A direct-drive propeller motor needs its shaft. The propeller is screwed to the rotor's hub, so the shaft guides and retains but does not drive it.

All heights start at the lower bearing's lower face.
1. Two ball bearings, 4 mm bore, at 0 to 4 and 13.5 to 17.5. The shaft must slide through both at assembly.
2. Below them sit a 0.5 mm washer and a DIN 6799 clip for a 3.2 mm groove, 0.6 mm thick. They hold 30 N of lift. Stay above −3.
3. The hub has a 4.00 mm bore up to 24.5 and must not work loose. An M3 set screw meets the shaft at 21.8.
4. The propeller, 4.1 mm bore, lies from 24.5 to 29.5 and is centred on the shaft. A flat cap covers it.
5. Rain reaches the shaft. 480 a year.

One shaft needs two fits: it slides in the bearings and is pressed into the hub. So it is 3.99 mm up to height 18 and 4.02 mm from there on. The thick end enters the hub, and the thin end then passes down through both bearings.

It runs from −2.2 to 29, which stops 0.5 mm short of the cap and still centres the propeller over about 4 mm. The clip's groove is 3.2 mm in diameter and 0.65 mm wide, and starts 0.5 mm below the bearing to leave room for the washer. About 1 mm of shaft remains below it to hold 30 N, roughly 3 MPa in shear.

A flat 4 mm long gives the set screw a seat, so its burr cannot spoil the fit.

Stainless 420 resists rain and can be hardened. Ends, groove and flat are cut soft; then the shaft is hardened to 52 HRC and ground, which sets both diameters.

The model, in FreeCAD:

```python
"""Motor shaft. The lower bearing's lower face lies at z = -1, so each height in the brief is z + 1."""

import FreeCAD as App
import Part
from FreeCAD import Vector

EDGE = 0.3  # lead-in chamfers
POST_Z = 16.5
SHAFT_D = 4
BEARING_W = 4
JOURNAL_D = SHAFT_D - 0.01
BEARING_Z = (-1, POST_Z - BEARING_W)
BELL_Z = 17
GRUB_Z, SHAFT_FLAT, SHAFT_FLAT_W, SHAFT_PRESS = 20.8, 0.3, 4, 0.02
SHIM_T = 0.5
CLIP_GROOVE = 3.2
CLIP_T = 0.6
SHAFT_FROM, SHAFT_TO = -3.2, 28

journal = Part.makeCylinder(JOURNAL_D / 2, BELL_Z - SHAFT_FROM, Vector(0, 0, SHAFT_FROM))
press = Part.makeCylinder((SHAFT_D + SHAFT_PRESS) / 2, SHAFT_TO - BELL_Z, Vector(0, 0, BELL_Z))
shaft = journal.fuse(press).removeSplitter()

ends = [e for e in shaft.Edges
        if min(abs(e.CenterOfMass.z - SHAFT_FROM), abs(e.CenterOfMass.z - SHAFT_TO)) < 1e-4]
shaft = shaft.makeChamfer(EDGE, ends)

groove_w = CLIP_T + 0.05
groove_at = Vector(0, 0, BEARING_Z[0] - SHIM_T - groove_w)
groove = Part.makeCylinder(SHAFT_D, groove_w, groove_at).cut(
    Part.makeCylinder(CLIP_GROOVE / 2, groove_w, groove_at))
shaft = shaft.cut(groove)

flat = Part.makeBox(SHAFT_D, SHAFT_D, SHAFT_FLAT_W,
                    Vector(-SHAFT_D / 2, SHAFT_D / 2 - SHAFT_FLAT, GRUB_Z - SHAFT_FLAT_W / 2))
shaft = shaft.cut(flat)

result = shaft
Part.show(result)
```
